Design the plate to which a robot's tool is bolted. The tool side follows ISO 9409-1-40-4-M6: 50 h8 spigot, 25 H7 bore, four M6 on a 40 mm circle, and a 6 H7 pin hole on the same circle. Nothing may stand in the centring bore.

Going back from the tool face, the reducer's output ends at 16 mm. It is 38 mm across and has eight M5 threads, 8 mm deep, on a 27 mm circle. A fixed nose with a 48 mm bore ends at 18 mm, and its ring of screw heads, 50.5 mm across inside, reaches to 15.

The drive peaks at 23 N m; we want at least twice that before anything slips. Tools are changed often. For zeroing, a 4.76 mm key is laid in a radial notch in the nose's end, and its end must find a keyway in the rim, opposite the pin hole. Annual need: 1,000.

Space for screws settles this part. Only four of the output's eight threads are used, set 22.5° away from the tool's M6. With screws of class 12.9 at 10 kN each, and friction of 0.12 at 13.5 mm radius, they hold 65 N m, nearly three times the peak.

That preload also picks the material. Under an M5 head 10 kN makes about 300 MPa, which would dent common aluminium, so the flange is turned from C45. Steel also bears repeated use of the M6 threads. Zinc plating protects it.

The heads sink into 9 mm counterbores and end 0.2 mm below the floor of the centring bore, which is 6 mm deep. They bear on a wall 4.8 mm thick.

The spigot is turned to 49.98 mm and is 12 mm long. Behind it the flange narrows to 47 mm, to pass the screw heads and enter the nose. A 3 mm deep cup centres it on the output, and a slot in the rim takes the key.

The part in FreeCAD (millimetres):

```python
"""Tool flange."""

import math
import FreeCAD as App
import Part
from FreeCAD import Vector

SLIDE = 0.02
NOTCH_W = 4.76  # two notches across each joint line up on a key when the axis stands at zero
PITCH = {6: 1}
CLEAR = {5: 5.5}


def polar(radius, angle):
    return radius * math.cos(math.radians(angle)), radius * math.sin(math.radians(angle))


def ring(circle, count, first=0):
    return [polar(circle / 2, first + 360 * k / count) for k in range(count)]


def turned(profile):
    """Revolves corners (radius, height) about the z axis."""
    points = [Vector(r, 0, z) for r, z in profile]
    face = Part.Face(Part.makePolygon(points + points[:1]))
    return face.revolve(Vector(0, 0, 0), Vector(0, 0, 1), 360)


def tapped(size, depth):
    r, core = size / 2, (size - PITCH[size]) / 2
    floor = -depth - 3 * PITCH[size]  # the tap drill runs on for three pitches
    tip = floor - core * math.tan(math.radians(20))
    return turned([(0, 0), (r, 0), (r, -depth), (core, -depth), (core, floor), (0, tip)])


def reamed(d, depth, lead):
    r, drill = d / 2, d / 2 - 0.1
    floor = -depth - 0.6  # the drill runs on past the reamer
    tip = floor - drill * math.tan(math.radians(20))
    return turned([(0, 0), (r + lead, 0), (r, -lead), (r, -depth), (drill, -depth), (drill, floor), (0, tip)])


OUTPUT_D = 38
OUTPUT_SPOTS = ring(27, 8, 22.5)
TOOL_T = 16
TOOL_D, TOOL_BORE, TOOL_BORE_L, TOOL_CIRCLE, SPIGOT_H, DOWEL_D, DOWEL_L = 50, 25, 6, 40, 12, 6, 12
TOOL_SPOTS, DOWEL_SPOT = ring(TOOL_CIRCLE, 4, 45), (TOOL_CIRCLE / 2, 0)
SPIGOT_R = (TOOL_D - SLIDE) / 2  # the spigot is h8, the bore and the dowel's hole are H7, and the dowel's shank is m6
FLANGE_OUTSIDE = [(23.5, -TOOL_T - 3), (23.5, -SPIGOT_H), (SPIGOT_R, -SPIGOT_H), (SPIGOT_R, -0.5), (SPIGOT_R - 0.5, 0)]
FLANGE_BORE = [(TOOL_BORE / 2 + 0.5, 0), (TOOL_BORE / 2, -0.5), (TOOL_BORE / 2, -TOOL_BORE_L), (0, -TOOL_BORE_L)]
FLANGE_PILOT = [(0, -TOOL_T), (OUTPUT_D / 2, -TOOL_T), (OUTPUT_D / 2, -TOOL_T - 2.7), (OUTPUT_D / 2 + 0.3, -TOOL_T - 3)]
FLANGE_WALL = TOOL_T - TOOL_BORE_L - 5.2

part = turned(FLANGE_OUTSIDE + [(0, 0)] + FLANGE_PILOT)

# the bore's seam lies in a counterbore
bore = turned(FLANGE_BORE + [(0, 0)])
bore.rotate(Vector(0, 0, 0), Vector(0, 0, 1), 67.5)
part = part.cut(bore)

# counterbores and output screws
for x, y in OUTPUT_SPOTS[1::2]:
    part = part.cut(Part.makeCylinder(9 / 2, TOOL_T - FLANGE_WALL, Vector(x, y, FLANGE_WALL - TOOL_T)))
    part = part.cut(Part.makeCylinder(CLEAR[5] / 2, FLANGE_WALL, Vector(x, y, -TOOL_T)))

# tool screws
for x, y in TOOL_SPOTS:
    part = part.cut(tapped(6, 9).translated(Vector(x, y, 0)))

# dowel hole
part = part.cut(reamed(DOWEL_D, DOWEL_L / 2, 0.3).translated(Vector(*DOWEL_SPOT, 0)))

# T notch, takes the end of a key that lies in the nose's notch
x, w = -TOOL_D / 2, NOTCH_W / 2
a, b = Vector(x, -w, -TOOL_T - 7), Vector(x, -w, -SPIGOT_H)
c, d = Vector(x, w, -SPIGOT_H), Vector(x, w, -TOOL_T - 7)
notch = Part.Wire([
    Part.LineSegment(a, b).toShape(),
    Part.Arc(b, Vector(x, 0, -SPIGOT_H + w), c).toShape(),
    Part.LineSegment(c, d).toShape(),
    Part.LineSegment(d, a).toShape(),
])
part = part.cut(Part.Face(notch).extrude(Vector(4.5, 0, 0)))

result = part
Part.show(result)
```
